Background: a disk drive's circuit board hangs under the housing on a few screws, and its free areas can buzz with the motor. A soft support is wanted at two places.

- Gap between board and housing: 2.0 mm.
- Places: 28 mm either side of the middle line. Beside each, 8 mm outward and 12 mm forward, stands a screw post 5.6 mm in diameter. Another of that diameter, 1.8 mm tall, stands 11.5 mm behind the right-hand place and 4.2 mm toward the middle line (seen from the front, board underneath).
- Push on the board: at most 2 N at each place, because a chip between them must stay against its heat pad.
- It must stay on the board during assembly.
- Warm, dry air flows through the gap.
- Quantity: 2,000,000 a year.

Damping needs steady contact with little force, so the material should be soft and well squeezed. Open-cell foam, 3 mm thick, is pressed to 2 mm in the gap. A third of its height is taken up, and scatter of a few tenths changes the force little.

Each pad is 10 x 16 mm with 2 mm corners, about 157 mm². Foam that gives 10 kPa at this squeeze pushes with 0.010 x 157 = 1.6 N, under the 2 N allowed. At 16 mm long it stays clear of the screw post, whose near side is 9.2 mm forward of the pad's centre. The post behind the right-hand pad is closer: its near side is 11.5 - 2.8 = 8.7 mm back, 0.7 mm beyond the pad's end, so the pad is to be placed within 0.5 mm.

One face is self-adhesive, so the pad rides on the board. A steel-rule die cuts it from sheet, and the rounded corners are less easily peeled than square ones.

The part in FreeCAD (millimetres):

```python
"""Foam."""

import FreeCAD as App
import Part
from FreeCAD import Vector

FOAM_T = 3

foam = Part.makeBox(10, 16, FOAM_T, Vector(-5, -8, 0))
upright = [
    e for e in foam.Edges
    if abs(e.Vertexes[0].Z - e.Vertexes[-1].Z) > FOAM_T / 2
]
foam = foam.makeFillet(2, upright)

result = foam
Part.show(result)
```
